A pallet of 1,000 kg stands on four of these on a rail shuttle's deck; if it rocks, two of them carry everything, 4.9 kN each. The deck is 4 mm steel with M4 threads 27 mm to each side of the pad's middle along the car and 68 mm to each side across it, and a tube under the deck backs it. The pad's top must be level with a fixture plate that stands 3 mm above the deck, a lifting notch begins 99 mm outboard of the pad's middle, pallets scrape across and coolant drips on it. We need 240 a year.

Scraping pallets would soon take paint off, and coolant would then rust the steel. The pad is therefore bare stainless 304, laser-cut from 3 mm sheet, which gives the height directly.

At 70 × 152 mm it reaches 8 mm past the screws along the car and across it, and stays 23 mm clear of the lifting notch. Less its holes, about 9,700 mm² bears the load, so two pads press the deck with only 4,900 / 9,700 = 0.5 MPa.

The four M4 screws are countersunk, so their heads lie below the face that the pallet slides on. The corners are rounded to 6 mm, and the edges are tumbled to take off the burr. Two slots of 30 × 12 mm lie near the ends.

CAD program (CadQuery, mm):

```python
"""Load pad."""

import cadquery as cq

CLEAR = {3: 3.4, 4: 4.5, 5: 5.5, 6: 6.6, 8: 9, 10: 11, 12: 13.5}  # ISO 273 clearance holes
TRIM_T = 3
PAD = (70, 152)
PAD_SCREWS = (54, 136)
PAD_SLOT_Y = 56


def countersink(body, m):
    """Seats for ISO 10642 heads."""
    return body.cskHole(CLEAR[m], 2 * 1.12 * m, 90)


pad = (
    cq.Workplane("XY")
    .box(*PAD, TRIM_T, centered=(True, True, False))
    .edges("|Z")
    .fillet(6)
    .faces(">Z")
    .workplane(origin=(0, 0, TRIM_T))
    .pushPoints([(0, -PAD_SLOT_Y), (0, PAD_SLOT_Y)])
    .slot2D(30, 12)
    .cutThruAll()
)
pad = countersink(
    pad.faces(">Z").workplane(origin=(0, 0, TRIM_T)).rarray(*PAD_SCREWS, 2, 2), 4
)

result = pad
```
